Please design the swinging front half of a ball-shaped metal shield round a wafer prober. It keeps out electrical pick-up and most light. Measure from the ball's centre.

- The fixed rear half is 532 mm outside and 526 mm inside. The two rims butt in the vertical plane through the centre.
- The hinge axis is vertical, 271 mm to the right. Two aluminium arms, 6 mm thick, are welded to the outside, 100 to 106 mm above and below centre, over the first 57° from the hinge side.
- A fixed wall below has its top edge 156 mm under centre. The cover must swing over it, and may sag 6 mm at the far side before it is set.
- An M40 bush sits 18° forward of the right side and 14.5° up.
- An M4 latch pivot sits 5° forward of the left side and 33° up.
- An M4 earth screw sits 8° forward of the right side, level with centre.

Hands push on the rim with 50 N. We build 40 a year, in a dry laboratory.

A half ball that must match another half ball, 40 times a year, is a job for metal spinning: one mandrel serves both, and no press tool has to be repaid. I take 5052 aluminium, which spins well, welds to the hinge arms and can stay bare, so the earth screw makes contact.

The wall is 3 mm, matching the fixed rim, and the piece weighs about 2.8 kg. I estimate some 80 MPa in the skin beside the arms with 50 N on the rim. Welding softens 5052 to a yield of about 90 MPa, so this needs a test.

A 6.6 mm hole at the pole centres the blank on the mandrel, and an M6 screw can close it later. The lower edge is trimmed 149 mm below centre. That is 7 mm above the fixed wall and leaves 1 mm when the cover sags by 6. The openings are cut after spinning, so that they do not stretch: 40.5 mm for the bush and 4.2 mm for each M4 screw.

The model, in build123d:

```python
"""Cover."""

from build123d import *

BALL_R = 266
SKIN = 3
BALL_CUT = 156
COVER_LIFT = 7  # its weight lowers the cover's latch side by 6, which is shimmed out when the lugs are welded on
INNER_R = BALL_R - SKIN
POLE_HOLE = 6.6  # centres the blank on the spinning mandrel and is shut by an M6 screw
TAB_EL = 33
FEED = (-18, 14.5)
FEED_HOLE = 40.5
BOND_AZ = 8
BOND_EL = 0
HOOK_AZ = 185
HOOK_HOLE = 4.2
UP = (Align.CENTER, Align.CENTER, Align.MIN)
CUT = Mode.SUBTRACT


def on_ball(az, el, r):
    """A place on the ball, with z pointing outward."""
    return Rot(Z=az) * Rot(Y=90 - el) * Pos(Z=r)


def holes(d, z0, z1, *places):
    """Holes from z0 to z1 in the piece being built."""
    with Locations(*(places or [(0, 0)])), Locations((0, 0, z0)):
        Cylinder(d / 2, z1 - z0, align=UP, mode=CUT)


def shell(side, cut):
    with BuildPart() as half:
        with BuildSketch():
            Circle(BALL_R)
            Circle(INNER_R, mode=CUT)
            with Locations((POLE_HOLE / 2 + BALL_R, side * BALL_R)):
                Rectangle(2 * BALL_R, 2 * BALL_R, mode=Mode.INTERSECT)
        revolve(axis=Axis.Y)
        split(bisect_by=Plane.XY.offset(-cut))
    return half.part


with BuildPart() as cover:
    add(shell(-1, BALL_CUT - COVER_LIFT))
    holes(FEED_HOLE, -5, 1, on_ball(*FEED, BALL_R))
    holes(HOOK_HOLE, -5, 1, on_ball(HOOK_AZ, TAB_EL, BALL_R), on_ball(-BOND_AZ, BOND_EL, BALL_R))

result = cover.part
```
